Design the shaft of a small DC motor that drives a gearbox wheel directly. Positions are in mm behind the gearbox mounting face; negative is ahead.

- Gear: seven teeth, module 0.8, 20°, shift +0.6, 7.8 over the tips, meshing from -20 to -12.
- Front bearing: bore 8, from -2 to 5, inner ring 12.5 outside. It goes on from the gear end and is held by a DIN 471 ring 8 × 0.8.
- Rear bearing: bore 7, from 113 to 119.
- Laminated core: bore 10, from 26 to 66. Commutator: steel bore 9, from 82 to 107. Both are pressed on from the rear.
- Insulating tubes: bore 12 from 11 to 26, bore 10 from 66 to 81.
- Rated torque 0.36 N·m; stall torque 1.5 N·m, reached at every start in either direction, with 570 N across the gear at -16.
- 500 a year.

The gear's root is only 4.56 mm across, too small to bore for a separate pinion, so gear and shaft are one piece of 16MnCr5. It is turned on centres, knurled, gashed and hobbed, case-hardened at the teeth, and ground on its three seats.

An 11.9 mm collar stops the front bearing on one side and the core on the other. Behind it, short undercuts apart, the diameters only fall: 10.04 at the core's knurl, 9.8, 9.025 at the commutator, 8.8, then 7.004. Each piece therefore slides freely to its own seat. In front, the 7.8 mm teeth pass through the 8 mm bearing.

The 7.6 mm undercut behind the front bearing's seat is the critical plain section: 570 N gives 9,700 N·mm there, or 225 MPa, so its groove is rounded to R0.5.

The tooth gaps are 0.04 mm shallower at the free end, to spread the contact when the shaft bends.

The part in CadQuery (millimetres):

```python
"""Shaft. Its origin lies in the plane of the mounting face."""

from math import acos, cos, degrees, pi, radians, sin, tan
import cadquery as cq

FRONT_BORE = 8
FRONT_W = 7
REAR_BORE = 7
REAR_W = 6
FRONT_Y, REAR_Y, LEAD_IN = -2, 113, 0.5
CLIP_GROOVE_D = 7.6
CLIP_GROOVE_W = 0.9
TEETH, MODULE, SHIFT, PRESSURE_ANGLE, BACKLASH = 7, 0.8, 0.6, 20, 0.06  # meshes with an involute wheel of module 0.8
PINION_D, PINION_EDGE, CENTRE_D, CENTRE_H = 7.8, 0.7, 1.6, 1.4
PINION_Y, PINION_L, HOB_D = -21, 10, 23  # behind their full depth the gaps fade into the shaft on the hob's radius
LEAD_TAPER = 0.04  # the gaps are so much shallower at the free end: the flanks bear evenly when the rated torque bends the shaft
COLLAR_D, CORE_SEAT_D, NECK_D, HUB_BORE, UNDERCUT_W, UNDERCUT_H, TAPER_L = 11.9, 10, 9.8, 9, 1, 0.2, 1.5
UNDERCUT_R = 0.5  # rounds the undercut at the front bearing, where the pinion bends the shaft most
BEARING_FIT, BUSH_FIT, PRESS, SLIP = 0.004, 0.025, 0.04, 0.05  # on the diameter of the inner piece; bearing seats k5, bush seat r6
SHEET_T = 0.5
SHEETS = 80
CORE_Y = 26
COMMUTATOR_L = 25
COMMUTATOR_Y = 82
ROOT_R, RUN_OUT_Y = MODULE * (TEETH / 2 - 1.25 + SHIFT), PINION_Y + PINION_L
RETAINER_Y = FRONT_Y + FRONT_W
CORE_L = SHEETS * SHEET_T
SHAFT_END = REAR_Y + REAR_W
SHAFT_STEPS = {  # diameter, from, to
    "pinion": (PINION_D, PINION_Y, RUN_OUT_Y),
    "lead": (FRONT_BORE - SLIP, RUN_OUT_Y, FRONT_Y - CLIP_GROOVE_W),
    "clip groove": (CLIP_GROOVE_D, FRONT_Y - CLIP_GROOVE_W, FRONT_Y),
    "front seat": (FRONT_BORE + BEARING_FIT, FRONT_Y, RETAINER_Y - UNDERCUT_W),
    "front undercut": (FRONT_BORE - 2 * UNDERCUT_H, RETAINER_Y - UNDERCUT_W, RETAINER_Y),
    "collar": (COLLAR_D, RETAINER_Y, CORE_Y),
    "core knurl": (CORE_SEAT_D + PRESS, CORE_Y, CORE_Y + CORE_L),
    "neck": (NECK_D, CORE_Y + CORE_L, COMMUTATOR_Y),
    "bush undercut": (HUB_BORE - 2 * UNDERCUT_H, COMMUTATOR_Y, COMMUTATOR_Y + UNDERCUT_W),
    "bush seat": (HUB_BORE + BUSH_FIT, COMMUTATOR_Y + UNDERCUT_W, COMMUTATOR_Y + COMMUTATOR_L),
    "rear collar": (HUB_BORE - 0.2, COMMUTATOR_Y + COMMUTATOR_L, REAR_Y),
    "rear undercut": (REAR_BORE - 2 * UNDERCUT_H, REAR_Y, REAR_Y + UNDERCUT_W),
    "rear seat": (REAR_BORE + BEARING_FIT, REAR_Y + UNDERCUT_W, SHAFT_END),
}


def polar(r, angle):
    return r * cos(radians(angle)), r * sin(radians(angle))


def flank(r):
    """The point of a tooth flank at radius r, beside the gap that lies on +x."""
    alpha = radians(PRESSURE_ANGLE)
    roll = acos(min(1, MODULE * TEETH / 2 * cos(alpha) / r))
    gap = (pi / 2 - 2 * SHIFT * tan(alpha) + BACKLASH / MODULE) / TEETH
    return polar(r, degrees(gap + tan(roll) - roll - tan(alpha) + alpha))


base, tip = MODULE * TEETH / 2 * cos(radians(PRESSURE_ANGLE)), FRONT_BORE / 2
section = (
    cq.Workplane("XY", origin=(0, 0, RUN_OUT_Y))
    .polyline([(ROOT_R, 0), (ROOT_R, 0.25), flank(ROOT_R + 0.25), flank(base)])
    .threePointArc(flank((base + tip) / 2), flank(tip))
    .lineTo(FRONT_BORE, 0)
    .mirrorX()
)
full_depth = cq.Solid.extrudeLinear(
    cq.Face.makeFromWires(section.val()),
    cq.Vector(LEAD_TAPER, 0, -PINION_L).normalized() * (PINION_L + 1),
)
hob_x = ROOT_R + HOB_D / 2
gap = section.revolve(40, (hob_x, 0, 0), (hob_x, 1, 0)).union(full_depth)

outline = [(diameter / 2, z) for diameter, start, end in SHAFT_STEPS.values() for z in (start, end)]
shaft = (
    cq.Workplane("XZ")
    .polyline([(0, PINION_Y), *outline, (0, SHAFT_END)])
    .close()
    .revolve(360, (0, 0, 0), (0, 1, 0))
)
shaft = shaft.edges(
    cq.selectors.BoxSelector(
        (-FRONT_BORE / 2, -FRONT_BORE / 2, RETAINER_Y - UNDERCUT_H),
        (FRONT_BORE / 2, FRONT_BORE / 2, RETAINER_Y + UNDERCUT_H),
        boundingbox=True,
    )
).fillet(UNDERCUT_R)
shaft = shaft.cut(
    cq.Solid.makeTorus(
        FRONT_BORE / 2 - UNDERCUT_H + UNDERCUT_R,
        UNDERCUT_R,
        cq.Vector(0, 0, RETAINER_Y - UNDERCUT_W),
        cq.Vector(0, 0, 1),
    )
)
shaft = shaft.union(
    cq.Solid.makeCone(
        (CORE_SEAT_D + PRESS) / 2,
        NECK_D / 2,
        TAPER_L,
        cq.Vector(0, 0, CORE_Y + CORE_L),
        cq.Vector(0, 0, 1),
    )
)
shaft = shaft.edges("<Z").chamfer(PINION_EDGE)
shaft = shaft.edges(">Z").chamfer(LEAD_IN)
for z, direction in ((PINION_Y, 1), (SHAFT_END, -1)):
    shaft = shaft.cut(
        cq.Solid.makeCone(CENTRE_D / 2, 0, CENTRE_H, cq.Vector(0, 0, z), cq.Vector(0, 0, direction))
    )
for i in range(TEETH):
    shaft = shaft.cut(gap.rotate((0, 0, 0), (0, 0, 1), i * 360 / TEETH))

result = shaft
```
